This cover closes a quadcopter's camera case from below and carries what is inside it; in mm from the aircraft's middle at ground level, with y to the tail, it meets the upper half at z 6.3 on an outline 21.7 wide from y -18.7 to 0.5, with a block 10.8 wide ahead of that to y -22.6 and half of a round boss, 7 across, round the lens to y -24.5. It supports a 0.8 mm Wi-Fi board, 19.2 wide from y -17.5 to -0.7 with its underside at z 5.2 and about 0.6 W of heat, and a camera 4.5 square and 2.3 deep that must look straight ahead along z 6.3 from y -21.45, through a lens 4.5 across that reaches to y -24.2. Screws of 1.4 x 5 with heads 2.7 across enter bosses that end at z 6.0 at (±7, -11.5); the ground is at z 0, folded beams pass at x ±11.5 beside the case, with their motor cups at ±6.0 by the block's front and ±4.6 by the boss, and production is 200,000 a year.

Everything here loads from above: camera, board, then the upper half. I mould the cover in ABS with 1.05 walls, parted at its rim, and leave 2.9 to the ground, or 2.8 under the round boss.

The camera drops between two crush ribs 4.42 apart. They bite 0.04 into each side of its 4.5 body and keep it square. Walls ahead and behind fix it lengthwise. They stand 2.4 apart: at 2.3 a body 2.3 deep would have no play, and one slightly over size wouldn't drop in. The rear wall is a full 1.05 thick, so that it fills, and ends 0.5 ahead of the board.

Two posts, 4.9 across, end at z 5.2 under the board's holes. Each screw then clamps post, board and boss together and still reaches 3.1 into the boss: 4.1 + 5 - 6.0. Its point takes 1.1 of that, which leaves 2.0 of full thread. Its 1.15 head sits in a well 1.2 deep, so nothing catches the ground. Two ribs carry the board's rear edge.

Four slots of 14 x 1.2 in the bottom let cool air in under the board, and half slots in the flanks and rear wall let it out. Lips 0.8 high beside the camera place the upper half.

The model, in FreeCAD:

```python
"""Belly cover."""

import math
import FreeCAD as App
import Part
from FreeCAD import Vector

SIDES = (1, -1)
DRAFT = 1.0
WALL = 1.05  # ABS shells; the least that fills
INSIDE_R = 0.25
PLAY = 0.1  # between mouldings, on each side
CLEAR = 1.55
WELL = 3.0
POST = (7.0, -11.5)  # the posts under the Wi-Fi board
CASE_BOTTOM, CASE_SEAM = 2.9, 6.3
CASE_HALF, CASE_FRONT, CASE_REAR = 10.85, -18.7, 0.5
BLOCK_HALF, BLOCK_FRONT, CASE_R = 5.4, -22.6, 0.5
BARREL_R, BARREL_FRONT, LENS_OPENING = 3.5, -24.5, 4.7
CAMERA_W = 4.5
CAMERA_L = 2.3
CAMERA_Y = BLOCK_FRONT + WALL + PLAY
CASE_SCREW_SEAT, CAMERA_GRIP = 4.1, 0.04  # each rib is crushed by so much on the camera
CASE_VENT_W, CASE_VENT_Z, SIDE_VENTS, REAR_VENTS = 1.2, 4.3, (-14.6, -8.0, -5.6, -3.2), (2.4, 4.8)
LEAD_IN = 0.3
WIFI_Z = 5.2
WIFI_Y = (-17.5, -0.7)


def lean(height, degrees=DRAFT):
    return abs(height) * math.tan(math.radians(degrees))


def block(x, y, z):
    """A box between two values on each axis."""
    return Part.makeBox(*(abs(b - a) for a, b in (x, y, z)), Vector(min(x), min(y), min(z)))


def post(x, y, z0, z1, d):
    """A round boss or cored hole, d across."""
    return Part.makeCylinder(d / 2, z1 - z0, Vector(x, y, z0))


def rod(x, z, y0, y1, d):
    """A cylinder along y."""
    return Part.makeCylinder(d / 2, y1 - y0, Vector(x, y0, z), Vector(0, 1, 0))


def prism_y(points, y0, y1):
    """A polygon of (x, z), drawn out along y."""
    corners = [Vector(x, y0, z) for x, z in points]
    return Part.Face(Part.makePolygon(corners + corners[:1])).extrude(Vector(0, y1 - y0, 0))


def rib(x, y, z0, z1, draft=0.6):
    """A wall or rib with these limits at z0, that narrows toward z1."""
    (x0, x1), (y0, y1) = sorted(x), sorted(y)

    def ring(z, d):
        corners = [Vector(x0 + d, y0 + d, z), Vector(x1 - d, y0 + d, z), Vector(x1 - d, y1 - d, z), Vector(x0 + d, y1 - d, z)]
        return Part.makePolygon(corners + corners[:1])

    return Part.makeLoft([ring(z0, 0), ring(z1, lean(z1 - z0, draft))], True, True)


def case_half(wall=0.0):
    """The camera case below its seam; with a wall, the room inside it."""
    far = CASE_BOTTOM + wall
    shape = Part.makeLoft([case_plan(CASE_SEAM, wall), case_plan(far, wall + lean(far - CASE_SEAM))], True, True)
    rim = [e for e in shape.Edges if abs(e.CenterOfMass.z - far) < 1e-4]
    return shape.makeFillet(INSIDE_R if wall else CASE_R - 0.1, rim)


def case_plan(z, inset=0.0):
    """The camera case's outline at height z: a box with the camera block ahead of it."""
    half = [(BLOCK_HALF - inset, BLOCK_FRONT + inset), (BLOCK_HALF - inset, CASE_FRONT + inset), (CASE_HALF - inset, CASE_FRONT + inset), (CASE_HALF - inset, CASE_REAR - inset)]
    corners = [Vector(x, y, z) for x, y in half + [(-x, y) for x, y in half[::-1]]]
    arcs = []  # (start, middle, end) of each rounded corner
    for i, p in enumerate(corners):
        u = (corners[i - 1] - p).normalize()
        v = (corners[(i + 1) % len(corners)] - p).normalize()
        arcs.append((p + u * CASE_R, p + (u + v) * (CASE_R * (1 - math.sqrt(0.5))), p + v * CASE_R))
    edges = []
    for i, arc in enumerate(arcs):
        edges.append(Part.Arc(*arc).toShape())
        edges.append(Part.LineSegment(arc[2], arcs[(i + 1) % len(arcs)][0]).toShape())
    return Part.Wire(edges)


def case_vents():
    """Slots across the seam in both flanks and the rear wall: air passes over and under the Wi-Fi board."""
    half = CASE_VENT_W / 2
    return [*(rib((s * (CASE_HALF - WALL - 0.4), s * (CASE_HALF + 1)), (y - half, y + half), CASE_SEAM, CASE_VENT_Z) for s in SIDES for y in SIDE_VENTS),
            *(rib((s * x - half, s * x + half), (CASE_REAR - WALL - 0.4, CASE_REAR + 1), CASE_SEAM, CASE_VENT_Z) for s in SIDES for x in REAR_VENTS)]


def case_shell():
    """The lower half of the camera case with its half of the round boss, hollow and open at the seam."""
    half = block((-CASE_HALF, CASE_HALF), (BARREL_FRONT - 1, 0), (CASE_SEAM, CASE_SEAM - 5))
    barrel = rod(0, CASE_SEAM, BARREL_FRONT, BLOCK_FRONT + WALL / 2, 2 * BARREL_R).common(half)
    return case_half().fuse(barrel).cut([case_half(WALL), rod(0, CASE_SEAM, BARREL_FRONT, CAMERA_Y, LENS_OPENING), *case_vents()])


def slot(x, y, z, length, width, height):
    """An upright slot with round ends, lengthwise along y."""
    r, end = width / 2, length / 2
    a, b = Vector(x + r, y - end + r, z), Vector(x + r, y + end - r, z)
    c, d = Vector(x - r, y + end - r, z), Vector(x - r, y - end + r, z)
    outline = Part.Wire([
        Part.LineSegment(a, b).toShape(),
        Part.Arc(b, Vector(x, y + end, z), c).toShape(),
        Part.LineSegment(c, d).toShape(),
        Part.Arc(d, Vector(x, y - end, z), a).toShape(),
    ])
    return Part.Face(outline).extrude(Vector(0, 0, height))


floor, back, grip = CASE_BOTTOM + WALL, CAMERA_Y + CAMERA_L + PLAY, CAMERA_W / 2 - CAMERA_GRIP  # the camera has play lengthwise
solids = [block((-BLOCK_HALF + WALL / 2, BLOCK_HALF - WALL / 2), (BLOCK_FRONT + WALL / 2, back + WALL), (floor - 0.3, CASE_SEAM - CAMERA_W / 2))]  # the camera's seat
holes = []
for s in SIDES:
    solids.append(post(s * POST[0], POST[1], floor, WIFI_Z, WELL + 2 * WALL - 0.2))
    solids.append(block((s * 1.6, s * (BLOCK_HALF - WALL / 2)), (back, back + WALL), (floor, CASE_SEAM)))  # behind the camera
    solids.append(block((s * (LENS_OPENING / 2 - 0.6), s * (BLOCK_HALF - WALL / 2)), (BLOCK_FRONT + WALL / 2, CAMERA_Y), (floor, CASE_SEAM - 1.7)))  # ahead of it
    crush = [(s * x, z) for x, z in ((grip, floor), (BLOCK_HALF - 1.5, floor), (BLOCK_HALF - 1.5, CASE_SEAM + 0.7), (grip + LEAD_IN, CASE_SEAM + 0.7), (grip, CASE_SEAM + 0.1))]
    solids.append(prism_y(crush, CAMERA_Y + 0.7, CAMERA_Y + 1.7))  # ribs that grip its flanks and keep it square
    solids.append(block((s * (POST[0] - WALL / 2), s * (POST[0] + WALL / 2)), (WIFI_Y[1] - 1, CASE_REAR - WALL / 2), (floor, WIFI_Z)))  # under the Wi-Fi board
    x = BLOCK_HALF - WALL - 0.1  # lips that place the housing
    solids.append(block((s * (x - WALL), s * x), (CAMERA_Y + 0.3, back + WALL), (floor, CASE_SEAM + 0.8)))
    solids.append(block((s * x, s * (x + 0.5)), (CAMERA_Y + 0.3, back + WALL), (floor, CASE_SEAM)))
    holes.append(post(s * POST[0], POST[1], CASE_BOTTOM, CASE_SCREW_SEAT, WELL))
    holes.append(post(s * POST[0], POST[1], CASE_SCREW_SEAT, WIFI_Z, CLEAR))
for i in range(4):  # vents
    holes.append(slot((i - 1.5) * 2.4, POST[1] + 3, CASE_BOTTOM, 14, CASE_VENT_W, WALL))

cover = case_shell().multiFuse(solids).removeSplitter()
result = cover.cut(holes).removeSplitter()
Part.show(result)
```
